- The part holds motor and gears of one drive wheel, and swings as that wheel's suspension arm. One robot has a left and a right arm; one part for both is wanted.
- Datum: pivot axis and motor face. x runs to the wheel, z outward from the motor.
- Motor: on the pivot, 24.4 mm in diameter, behind z = 0; 6 mm front boss; two M2 screws 17 mm apart.
- 2 mm gear pins at x = 15 and 30. Wheel axle at x = 45, in a 4 x 8 x 4 mm bush.
- Gears reach z = 14.4; a separate cover closes that side. It holds a second axle bush, and a 7 mm trunnion on the pivot axis that turns in a seat between z = 18.6 and 20.6.
- The pivot turns in a 28.3 mm round seat, between z = -0.8 and -2.8.
- Swing is 16 degrees down. A fixed rib stops it upward at x = 54, 14.5 mm above the axis. A ledge stops it downward at x = 30, through a slot in the wall beside the seat.
- Loads: 7.1 N up at the wheel; a 5.3 mm bore coil spring pushes down with 8.7 N at x = 20, z = 12.9.
- Dusty floor air. 120,000 a year.

Since the arm pivots on the motor's axis, the gear case itself can be the arm. It is an ABS moulding, 74 mm long, 29 mm wide and 14.6 mm deep, with 1.4 mm side walls and a 1.6 mm floor. The closed box keeps dust off the gears.

A 28 mm collar round the motor is the inner pivot journal. It tapers for draft, which leaves 0.16 to 0.2 mm of play all round in its seat. The cover's trunnion is the outer journal, and keeps the arm from tilting under the wheel's load. A 4.4 mm peg at x = 30 runs in the slot and lands on the ledge at full drop. The flat upper side meets the rib, which carries (7.1 x 45 - 8.7 x 20) / 54 = 2.7 N at rest.

The outline is symmetric about its length, with a spring spigot on both edges. Turned over, the same part fits the other side, and one spigot stays unused.

Bosses carry the pins close to their gears. An 11 mm boss holds the pressed-in bush, and three more take the cover's screws. All of it draws along z.

The part in CadQuery (millimetres):

```python
"""Arm case. Symmetric about its length, so that it serves on both sides."""

import cadquery as cq

DRAFT = 0.6
THIN = 1.6
THIN_CORNER = THIN / 2
SMALL_BOSS = 4.6
SMALL_PILOT = 1.7
MODULE = 0.5
LEVEL = 3.9
PINION = 12
WHEEL_TEETH = 48
PIN = 2
PIN_BOSS = 4.4
STAGE = MODULE * (PINION + WHEEL_TEETH) / 2
MOTOR_D = 24.4
MOTOR_SCREW_AT = 8.5
MOTOR_BOSS = 6
ARM_L = 3 * STAGE
ARM_R = 14.5
ARM_W = 14.6
ARM_GEARS = [2.8 + k * LEVEL for k in range(3)]
ARM_PINS = [(STAGE, 0.8), (2 * STAGE, 2.0)]  # place, and the floor of the pin's hole
ARM_SCREWS = [(-10.8, 0), (ARM_L + 11.2, -11.2), (ARM_L + 11.2, 11.2)]
COLLAR_D = 28
PEG_AT = 2 * STAGE
AXLE_LEVELS = (1.6, 10.6, 14.4, 19.8, 29.6)
SPRING_AT = 20
SPIGOT = 3.4


def posts(d, z0, z1, places=((0, 0),), draft=0):
    """Round bosses or core pins of diameter d at level z0 that narrow toward z1."""
    return cq.Workplane("XY", origin=(0, 0, z0)).pushPoints(places).circle(d / 2).extrude(z1 - z0, taper=draft)


def arm_block(inset, floor):
    """The arm's outline at level ARM_W, extruded down to the floor and narrowing on the way."""
    r, end, corner = ARM_R - inset, ARM_L + ARM_R - inset, 4 - inset
    return (
        cq.Workplane("XY", origin=(0, 0, ARM_W))
        .moveTo(0, r)
        .threePointArc((-r, 0), (0, -r))
        .lineTo(end - corner, -r)
        .tangentArcPoint((corner, corner))
        .lineTo(end, r - corner)
        .tangentArcPoint((-corner, corner))
        .close()
        .extrude(floor - ARM_W, taper=DRAFT)
    )


room = arm_block(1.4, THIN).faces("<Z").edges().fillet(THIN_CORNER)
case = arm_block(0, 0).cut(room)

# pivot collar
collar = (
    cq.Workplane("XZ")
    .polyline([
        (0, 0.5),
        (COLLAR_D / 2, 0.5),
        (COLLAR_D / 2, 0),
        (COLLAR_D / 2 - 0.07, -4.2),
        (COLLAR_D / 2 - 0.35, -4.5),
        (MOTOR_D / 2 + 0.55, -4.5),
        (MOTOR_D / 2 + 0.27, -4.2),
        (MOTOR_D / 2 + 0.2, 0),
        (0, 0),
    ])
    .close()
    .revolve(360, (0, 0), (0, 1))
    .edges(cq.selectors.RadiusNthSelector(0))
    .fillet(THIN_CORNER)
)
case = case.union(collar)
case = case.union(posts(PIN_BOSS, 0, -3, [(PEG_AT, 0)]))  # guide peg

# spring spigots
spigots = (
    cq.Sketch()
    .push([(SPRING_AT, -ARM_R - 1), (SPRING_AT, ARM_R + 1)])
    .rect(SPIGOT, 4)
    .reset()
    .vertices()
    .fillet(0.8)
)
case = case.union(cq.Workplane("XY", origin=(0, 0, ARM_W)).placeSketch(spigots).extrude(-SPIGOT, taper=1))

for (x, _), z in zip(ARM_PINS, ARM_GEARS):
    case = case.union(posts(PIN_BOSS, THIN, z - 0.2, [(x, 0)], DRAFT))
case = case.union(posts(11, THIN, 5.6, [(ARM_L, 0)], DRAFT))
case = case.union(posts(SMALL_BOSS + 0.3, THIN, ARM_W, ARM_SCREWS, DRAFT))

# For a sintered bush 4 x 8 x 4, which is pressed in.
mouth, floor = 5.6, AXLE_LEVELS[0] - 0.2
case = case.cut(posts(7.95, mouth, floor, [(ARM_L, 0)]))
case = case.cut(posts(8.5, mouth, (mouth + floor) / 2, [(ARM_L, 0)], 11))

for x, z in ARM_PINS:
    case = case.cut(posts(PIN - 0.03, z, ARM_W, [(x, 0)]))

# Pilot for the motor's boss, and its two M2 screws 17 apart.
case = case.cut(posts(MOTOR_BOSS + 0.1, 0, THIN))
case = case.cut(posts(2.2, 0, THIN, [(0, -MOTOR_SCREW_AT), (0, MOTOR_SCREW_AT)]))

case = case.cut(posts(SMALL_PILOT, ARM_W, THIN + 1, ARM_SCREWS, DRAFT))

result = case
```
